Keep fingers out of a spray blower's inlet without choking it. The fan turns at 10,000 rpm, and its hub is 5 mm behind the plane where your part must end.

The part drops into a round seat in the nylon duct: 96 mm in bore, 11 mm deep, ending at a shoulder of 94 mm bore. It must not stand out of the duct. Two 2.9 mm tapping screws come in radially through the duct's wall, opposite each other and 5.5 mm below the inlet's face.

Someone may lean on it with a finger, say 50 N anywhere, and it must not touch the hub. It sits in sun and chemical mist and is hosed down daily. The number is 80 a year.

Eighty a year don't pay for a mould, and the shape needs depth in some places and open area in others. Powder-printed PA12 gives both in one piece; lacquer seals it for washing.

Two crossed ribs carry the push. They use the seat's full 11 mm of depth but are only 2.5 mm wide, so they block little air. Seven rings, 1.5 mm wide, fill the space between them. The rings deepen from 3.2 mm at the centre to 7.4 mm outside, because the outer ones span further between ribs.

Gaps between rings are 4.1 mm, and 6.1 mm at the rim. The rim is 95.6 mm across and rests on the duct's shoulder, so the screws only hold the grille in. They bite into two bosses behind the rim.

The estimated sag under 50 N is 1.3 mm of the 5 mm available. A push test must confirm it.

The model, in build123d:

```python
"""Grille. Its rim bears on a shoulder in the duct. z = 0 is the inlet's face, flush with the rings, and z runs into the duct."""

from math import cos, radians, sin
from build123d import *

SMALL_PILOT = 2.3
GRILLE_SCREWS, GRILLE_RIBS, GRILLE_RINGS, RING_PITCH, RING_W, GRILLE_RIB = (135, 315), (45, 135), 7, 5.6, 1.5, 2.5
GRILLE_T, GRILLE_SEAT, RING_DEPTH, RING_STEP = 11, 96, 2.5, 0.7  # ribs of full depth, and rings that deepen with their span


def rod(d, start, end, mode=Mode.ADD):
    way = Vector(end) - Vector(start)
    with Locations(Plane(start, z_dir=way)):
        Cylinder(d / 2, way.length, align=(Align.CENTER, Align.CENTER, Align.MIN), mode=mode)


def bore(d, start, end):
    rod(d, start, end, Mode.SUBTRACT)


def polar(r, angle):
    return r * cos(radians(angle)), r * sin(radians(angle))


def through(d, z0, z1):
    """A plain round, as (diameter, z) corners."""
    return [(d, z0), (d, z1)]


def half_section(outside, inside=None):
    """The section of a round piece, from the (diameter, z) corners of its outside and its bore."""
    inside = inside or through(0, outside[0][1], outside[-1][1])
    with BuildSketch(Plane.XZ) as section:
        Polygon(*[(d / 2, z) for d, z in outside + inside[::-1]], align=None)
    return section.sketch


def lead_in(profile, size, way=-1):
    """The profile with a chamfer at both ends: way is -1 on an outside, 1 in a bore."""
    (d0, z0), (d1, z1) = profile[0], profile[-1]
    return [(d0 + 2 * way * size, z0), (d0, z0 + size), *profile[1:-1], (d1, z1 - size), (d1 + 2 * way * size, z1)]


def sleeve(outside, inside, length, edge=0.0):
    with BuildPart() as ring:
        faces = through(outside, 0, length), through(inside, 0, length)
        revolve(half_section(lead_in(faces[0], edge), lead_in(faces[1], edge, 1)) if edge else half_section(*faces), Axis.Z)
    return ring.part


rim = GRILLE_SEAT / 2 - 0.2
with BuildPart() as grille:
    add(sleeve(2 * rim, 2 * rim - 5, GRILLE_T))
    for k in range(1, GRILLE_RINGS + 1):
        add(sleeve(2 * k * RING_PITCH, 2 * (k * RING_PITCH - RING_W), RING_DEPTH + k * RING_STEP))
    with BuildSketch():
        for angle in GRILLE_RIBS:
            Rectangle(2 * rim - 2, GRILLE_RIB, rotation=angle)
    extrude(amount=GRILLE_T)
    for angle in GRILLE_SCREWS:
        rod(7, (*polar(rim - 11, angle), GRILLE_T / 2), (*polar(rim - 1, angle), GRILLE_T / 2))
        bore(SMALL_PILOT, (*polar(rim - 8.5, angle), GRILLE_T / 2), (*polar(rim + 1, angle), GRILLE_T / 2))

result = grille.part
```
